A toy locomotive is steered by hand: its front axle hangs from a carrier that turns on a vertical M3 screw under the floor and stays put by friction. This part is the carrier's horizontal plate, one per train and 2,000 a year.

From the screw's centre, the floor's flat underside lies directly on top. Two upright cheeks, each 3 mm thick with a tab 12 mm long, join from below at 12.5 mm to either side. The body's side plates have their inner faces at 21 mm and must stop the plate at 13 degrees each way. Course marks on the floor's underside start 23 mm ahead, at -13, 0 and 13 degrees. The nose plate is 27 mm ahead and the motor 14.8 mm behind. A hand on the bonnet can press the carrier against the floor with 50 N.

The plate works as a friction disc, a stop and a pointer, and all three can be had from one outline. It is laser-cut from 3 mm plywood and rubs flat on the floor, so the screw's clamping force holds the course.

The body is 34.7 mm wide and reaches 20 mm ahead of the screw. With corners of 2 mm radius, that width makes a front corner touch a side plate at just 13 degrees, so no separate stop is needed. Behind the screw it ends at 9 mm, short of the motor.

A rounded pointer, 6 mm wide, runs 23 mm forward to where the course marks begin. The cheeks' slots are 0.08 mm under their tabs and hold them without glue, and the screw has a 3.2 mm hole. Under a 50 N press the cheeks push the plate against the floor above, so it is mostly squeezed and hardly bent.

The part in build123d (millimetres):

```python
"""Swivel. Carries the front axle; it is turned by hand until its pointer meets a course mark"""

import math
from build123d import *

T = 3  # sheet; the slots are cut to each batch's measured thickness
GRIP = 0.08  # a slot is this much under its tab
TAB = 12
INSIDE = 21  # from the middle to a side's inner face, on every vehicle
LOCK = 13  # degrees each way
SWIVEL_X = (-9, 20)
SWIVEL_R = 2
SWIVEL_W = 2 * ((INSIDE - SWIVEL_R - (SWIVEL_X[1] - SWIVEL_R) * math.sin(math.radians(LOCK))) / math.cos(math.radians(LOCK)) + SWIVEL_R)  # a front corner meets a side at full lock
POINTER = (23, 6)
CHEEK_Y = 12.5
PIVOT_HOLE = 3.2

with BuildPart() as swivel:
    with BuildSketch():
        with Locations((sum(SWIVEL_X) / 2, 0)):
            RectangleRounded(SWIVEL_X[1] - SWIVEL_X[0], SWIVEL_W, SWIVEL_R)
        with Locations((POINTER[0] / 2, 0)):
            SlotOverall(*POINTER)
        with GridLocations(0, 2 * CHEEK_Y, 1, 2):
            Rectangle(TAB - GRIP, T - GRIP, mode=Mode.SUBTRACT)
        Circle(PIVOT_HOLE / 2, mode=Mode.SUBTRACT)
    extrude(amount=T)

result = swivel.part
```
